Round the propeller of a pool robot's pump goes a duct that leads the water up to the deck. Datum: the pump's axis, at the top of four posts that stand on a 40 mm radius at 45 degrees and take 3.5 mm thread-forming screws. The lid of a sealed box lies 23.2 mm below the datum, and a rib 6 mm high crosses it 43 mm behind the axis; water comes in from all sides between lid and duct. The propeller is 58.4 mm across, and its blades stand 8.5 to 19.5 mm above the datum. A foam ring, 58 mm inside, 67 mm outside and 4 mm thick, is stuck under the deck. Its lower face lies 59.8 mm above the datum on the axis and falls by 4 degrees toward the robot's tail. The flow is 12 m³/h. With the dirt basket out, a 12 mm finger must not reach the blades. 60,000 are needed a year.

The bore decides the pump's loss at the tips. It starts at 60.2 mm and narrows upward by 0.6 degree a side, which leaves 0.8 mm at the blades' lower edge and 0.7 mm at the upper. Glass-filled polypropylene hardly takes up water, so that gap stays. The intake edge is rounded by 4 mm, so that the water turns in without tearing off.

The tube's wall is about 2.9 mm. Its top is cut at 4 degrees like the deck and presses 1.3 mm into the foam, which takes up the stack's tolerance. But the four posts alone would let the duct go on in four ways, and only one suits the slope: turned wrongly, the rim is 3 to 4.5 mm too low at one edge and as much too high at the other, and the foam can't seal. So three of the bars under the flange, in front and at both sides, reach out to 45 mm from the axis; the one behind ends at 42.2 mm, short of the lid's rib. Turned wrongly, the duct stands with a long bar on that rib, 5.6 mm too high there, and can't sit down on its posts.

A 2.5 mm flange sits on the posts. From it 20 bars hang down to 0.4 mm above the box lid, 2.2 mm wide and about 8 mm apart, so a 12 mm finger stays out. The gaps still leave over 3,500 mm² for the water, against 2,700 mm² at the propeller. One core runs right through and forms the bars too, so a two-plate mould does it.

The model, in build123d:

```python
"""Duct."""

import math
from build123d import *

WALL = 2.5
FINE_DRAFT = 0.6
CLEAR = {2.2: 2.6, 2.9: 3.3, 3.5: 3.9, 4.2: 4.6}
BOX_TOP = 125
BOX_WALL = 3.8
BOX_LID_TOP = BOX_TOP + BOX_WALL
PUMP_Y = -12
DUCT_Z, DUCT_R, DUCT_SCREW_R, GUARD_BARS = 152, 30, 40, 24
KEY_R = 45  # three bars reach out so far; the lid's rib begins 43 mm behind the axis
FOAM = 4
FOAM_SQUEEZE = 1.3
DECK_Z, DECK_TILT = 217.5, 4  # the deck's height at y = 0, and the degrees by which it falls toward +y, the robot's tail


def slope(degrees):
    return math.tan(math.radians(degrees))


def spot(axis, u, v, w):
    """The point w along an axis, with (u, v) across it: y and z for "x", x and z for "y", x and y for "z"."""
    return Vector({"x": (w, u, v), "y": (u, w, v), "z": (u, v, w)}[axis])


def outline_edges(corners, axis, w, inset=0.0):
    """Lines and arcs round corners (u, v) or (u, v, radius), moved inward by inset."""
    points = [Vector(c[0], c[1]) for c in corners]
    after = points[1:] + points[:1]
    hand = math.copysign(1, sum(a.cross(b).Z for a, b in zip(points, after)))
    rounds = []
    for k, (corner, p) in enumerate(zip(corners, points)):
        a, b = (p - points[k - 1]).normalized(), (after[k] - p).normalized()
        p += Vector(0, 0, hand).cross(a + b) * (inset / (1 + a.dot(b)))
        if len(corner) == 2:
            rounds.append([p])
            continue
        r, half = corner[2] - inset * math.copysign(1, a.cross(b).Z * hand), math.radians(a.get_angle(b)) / 2
        rounds.append([p - a * r * math.tan(half), p + (b - a).normalized() * (r / math.cos(half) - r), p + b * r * math.tan(half)])
    rounds = [[spot(axis, p.X, p.Y, w) for p in group] for group in rounds]
    edges = []
    for group, following in zip(rounds, rounds[1:] + rounds[:1]):
        if len(group) == 3:
            edges.append(Edge.make_three_point_arc(*group))
        if (following[0] - group[-1]).length > 1e-6:
            edges.append(Edge.make_line(group[-1], following[0]))
    return edges


def outline(corners, axis, w, inset=0.0):
    return Wire(outline_edges(corners, axis, w, inset))


def ruled(near, far):
    """The solid between two like outlines, with true planes and cones where it has them."""
    faces = [Face(Wire(near)), Face(Wire(far))]
    for a, b in zip(near, far):
        if a.geom_type == GeomType.LINE:
            faces.append(Face(Wire.make_polygon([a @ 0, a @ 1, b @ 1, b @ 0])))
        elif (b.arc_center - a.arc_center).cross(a.normal()).length < 1e-6:
            faces.append(Face.revolve(Edge.make_line(a @ 0, b @ 0), math.degrees(a.length / a.radius), Axis(a.arc_center, a.normal())))
        else:
            faces.append(Face.make_surface_from_curves(a, b))
    return Solid(Shell(faces)).fix()


def oblong(u0, u1, v0, v1, r=0):
    return [(u, v, r) if r else (u, v) for u, v in ((u0, v0), (u1, v0), (u1, v1), (u0, v1))]


def centred(u, v, width, height, r=0):
    return oblong(u - width / 2, u + width / 2, v - height / 2, v + height / 2, r)


def prism(corners, axis, start, end, draft=0.0, inset=0.0):
    """An outline drawn along an axis from start to end, narrowing by the draft."""
    if not draft:
        return Solid.extrude(Face(outline(corners, axis, start, inset)), spot(axis, 0, 0, end - start))
    return ruled(outline_edges(corners, axis, start, inset), outline_edges(corners, axis, end, inset + abs(end - start) * slope(draft)))


def rods(places, axis, d, start, end, draft=0.0):
    """Round bosses, pins or holes along an axis, d across at start and narrowing by the draft."""
    way, length = spot(axis, 0, 0, end - start), abs(end - start)
    planes = [Plane(spot(axis, u, v, start), z_dir=way) for u, v in places]
    if draft:
        return [Solid.make_cone(d / 2, d / 2 - length * slope(draft), length, plane) for plane in planes]
    return [Solid.make_cylinder(d / 2, length, plane) for plane in planes]


def rod(d, start, end, draft=0.0):
    return rods([(0, 0)], "z", d, start, end, draft)[0]


def half_section(corners):
    """The face through corners (r, z) that is revolved about Z."""
    return Face(outline(corners, "y", 0))


def cut(*tools):
    add([t for tool in tools for t in (tool if isinstance(tool, list) else [tool])], mode=Mode.SUBTRACT)


def spun(shape, count, first=0.0):
    return [shape.rotate(Axis.Z, first + 360 * k / count) for k in range(count)]


def deck_z(y):
    return DECK_Z - y * slope(DECK_TILT)


def under_deck(depth):
    """The place on the pump's axis so far under the deck's face, leaning as the deck does."""
    return Pos(0, PUMP_Y, deck_z(PUMP_Y) - depth) * Rot(-DECK_TILT, 0, 0)


def over_duct():
    """The room over the duct's rim, which leans with the deck and presses into the seal under it."""
    return Pos(0, -PUMP_Y, -DUCT_Z) * under_deck(WALL + FOAM - FOAM_SQUEEZE) * rod(4 * DUCT_R, 0, 12)


height = DECK_Z - DUCT_Z
taper = height * slope(FINE_DRAFT)
with BuildPart() as duct:
    with BuildSketch():
        Circle(DUCT_SCREW_R + 5.5)
        with PolarLocations(DUCT_SCREW_R, 4, 45):
            Circle(CLEAR[3.5] / 2, mode=Mode.SUBTRACT)
    extrude(amount=WALL)
    revolve(half_section([(0, 1), (DUCT_R + 5.5, 1), (DUCT_R + 5.5, WALL), (DUCT_R + 3, WALL + 2.5), (DUCT_R + 3 - taper, height), (0, height)]), Axis.Z)
    revolve(half_section([(0, 0), (DUCT_R + 4.5, 0), (DUCT_R + 0.1, 0.01, 4), (DUCT_R + 0.1 - taper, height), (0, height)]), Axis.Z, mode=Mode.SUBTRACT)  # bell mouth
    cut(over_duct())
    # Between the posts, bars keep fingers from the impeller
    bars = spun(prism(centred(DUCT_SCREW_R, 0, 4.4, 2.2, 0.9), "z", 0, BOX_LID_TOP + 0.4 - DUCT_Z, FINE_DRAFT), GUARD_BARS, 45)
    # The bars in front and at both sides are longer: turned wrongly, the duct would stand with one of them on the lid's rib
    key = prism(oblong(DUCT_SCREW_R - 2.2, KEY_R, -1.1, 1.1, 0.9), "z", 0, BOX_LID_TOP + 0.4 - DUCT_Z, FINE_DRAFT)
    bars[9::6] = spun(key, 4, 90)[1:]
    add([bar for k, bar in enumerate(bars) if k % (GUARD_BARS // 4)])

result = duct.part
```
